Air leaving a robot vacuum's fan has to get round the left wheel to a side grille. Design the open-topped channel; a separate lid closes it. Datum: floor under the robot's centre, left is -x, forward +y, mm.
- Fan nozzle: y -20, x -95.8 to -78.8, z 36 to 50; 14 x 11 inside.
- Grille: faces 119° left of the front. Its flat collar is 162.5 from the centre, with a foam seal 4 thick. Holes lie from 7 behind that line to 26 ahead of it, z 23 to 45.
- Obstacles: wheel hood outboard of x -97 and ahead of y -41.5, its lug to y -50.8; tank bay wall at y -71.2; a screw tower 11.6 across at (-128, -83), up to z 49.2; brush housing inboard of x -78, and below z 32.2.
- Support: a boss at (-134, -47.4), top z 35.4.
- Lid: seats at z 48.6.
- Up to 2,000 Pa, warm air, fine dust.
- 50,000 a year.

The tight spot is between the wheel and the tank bay. I use nearly all of it: the channel is 18.6 wide outside and about 15 x 11.6 inside, or 175 mm², against 154 in the nozzle. The air isn't throttled there.

Beyond x -100 the floor ramps down from z 35.4 to 21, so the mouth covers the grille's lowest holes too. It opens to about 34 x 26, five times the narrow section, which slows and quiets the air.

It is a moulded tray with 1.6 walls drafted by 0.6°, so a plain core forms the inside and shuts off both ends. Above the ear the tool has to draw upward, and there a plain wall's outside would lean the wrong way, an undercut of 0.12. So a strip 10 wide leans 0.6° the other way, which makes the wall 0.3 thicker at the ear. PC-ABS stands the warm air and welds to a lid of the same material.

The mouth ends 159.85 from the centre at its rim and, with the draft, 159.55 at its floor. That squeezes the foam from 4 to 2.65 at the rim and 2.95 at the floor, by a quarter to a third. One ear with a single screw, beside the mouth, holds the channel against that push.

The other end needs a seal too: with only a bare gap to the nozzle, 0.2 at the rim and 0.34 at the floor, warm, dusty air would leak into the robot. So the channel ends at y -21, and I ask the lid's designer to end the lid there as well. Once the lid is welded on, a foam ring 1.5 thick and as wide as the wall is glued to their end. The nozzle squeezes it to 1 at the rim and 1.14 at the floor, on a land at least 1 wide. The grille's foam helps, as its push turns the channel about the screw toward the nozzle. The channel is lowered along the bay's wall, 0.8 behind its place, so that the ring clears the nozzle, and is then pushed forward and screwed down.

The model, in CadQuery:

```python
"""Exhaust."""

from math import asin, cos, degrees, radians, sin
import cadquery as cq

RIB = 1.6
LEAST_DRAFT = 0.6
CLEAR_D = 3.3
BODY_R = 170
PANEL_ANGLE = 119
NOZZLE_X0, NOZZLE_X1, NOZZLE_Y = -95.8, -78.8, -20
NOZZLE_GAP = 1  # takes a foam ring 1.5 thick
EXHAUST_Z0, EXHAUST_Z1, EXHAUST_LOW_Z, EXHAUST_RAMP_XS, EXHAUST_SCREW = 35.4, 48.6, 21, (-100, -130), (-134, -47.4)
MOUTH_U0 = -9.2
MOUTH_U1 = 29.4
MOUTH_V = 159.85
BAY_Y = -74


def polar(r, angle, centre=(0, 0)):
    return centre[0] + r * cos(radians(angle)), centre[1] + r * sin(radians(angle))


def grille(u, v):
    """A point given along and out from the grille."""
    return polar(v, PANEL_ANGLE + 90, polar(u, PANEL_ANGLE))


def exhaust_outline(inset=0.0, past=0.0):
    """From the fan's nozzle round the left wheel to the grille."""
    front, rear = grille(MOUTH_U1, MOUTH_V), grille(MOUTH_U0, MOUTH_V)
    knee = (-131, BAY_Y + 3.6)
    inner = (NOZZLE_X0 - 0.4, front[1])
    outer = (NOZZLE_X1 + 0.2, knee[1])
    beyond = (3 * rear[0] - 2 * knee[0], 3 * rear[1] - 2 * knee[1])
    corners = [(outer[0], 0), (inner[0], 0), inner, (-200, front[1]), beyond, knee, outer]
    s = cq.Sketch().polygon(corners + corners[:1])
    for (x, y), r in ((inner, 3), (knee, 4), (outer, 12)):
        s = s.vertices(cq.selectors.NearestToPointSelector((x, y, 0))).fillet(r).reset()
    if inset:
        s = cq.Sketch().face(s.wires().val().offset2D(-inset)[0])
    y = NOZZLE_Y - NOZZLE_GAP + past
    v = MOUTH_V + past
    return (
        s.polygon([(-200, y), (0, y), (0, 10), (-200, 10), (-200, y)], mode="s")
        .polygon([grille(-100, v), grille(100, v), grille(100, 260), grille(-100, 260), grille(-100, v)], mode="s")
    )


def exhaust_body(inset=0.0, past=0.0):
    """Its floor runs down to the lowest row of holes."""
    (x0, x1), lag = EXHAUST_RAMP_XS, inset / 4
    below = (
        cq.Workplane("XZ")
        .polyline([
            (0, 0),
            (0, EXHAUST_Z0 + inset),
            (x0 - lag, EXHAUST_Z0 + inset),
            (x1 - lag, EXHAUST_LOW_Z + inset),
            (x1 - lag, 0),
        ])
        .close()
        .extrude(BODY_R)
    )
    return (
        cq.Workplane("XY", origin=(0, 0, EXHAUST_Z1))
        .placeSketch(exhaust_outline(inset, past))
        .extrude(EXHAUST_LOW_Z + inset - EXHAUST_Z1, taper=LEAST_DRAFT)
        .cut(below)
    )


def exhaust_ear():
    x, y = EXHAUST_SCREW
    r0, r1, length = 3.4, 5, 8
    root = (x, y - length)
    tilt = degrees(asin((r1 - r0) / length))
    return (
        cq.Workplane("XY", origin=(0, 0, EXHAUST_Z0))
        .moveTo(*polar(r0, tilt, (x, y)))
        .threePointArc((x, y + r0), polar(r0, 180 - tilt, (x, y)))
        .lineTo(*polar(r1, 180 - tilt, root))
        .threePointArc((x, root[1] - r1), polar(r1, tilt, root))
        .close()
        .extrude(RIB)
    )


def ear_strip():
    """The wall's outside above the ear, where the tool draws upward."""
    x, y = EXHAUST_SCREW[0], grille(MOUTH_U1, MOUTH_V)[1]
    return (
        cq.Workplane("XY", origin=(x, y - 0.4, EXHAUST_Z0))
        .rect(10, 1.2)
        .extrude(EXHAUST_Z1 - EXHAUST_Z0, taper=LEAST_DRAFT)
    )


screw_hole = cq.Workplane("XY", origin=(*EXHAUST_SCREW, EXHAUST_Z0)).circle(CLEAR_D / 2).extrude(RIB)

duct = (
    exhaust_ear()
    .union(exhaust_body())
    .union(ear_strip())  # leans against the wall's own draft
    .cut(exhaust_body(RIB, 3))
    .cut(screw_hole)
)

result = duct
```
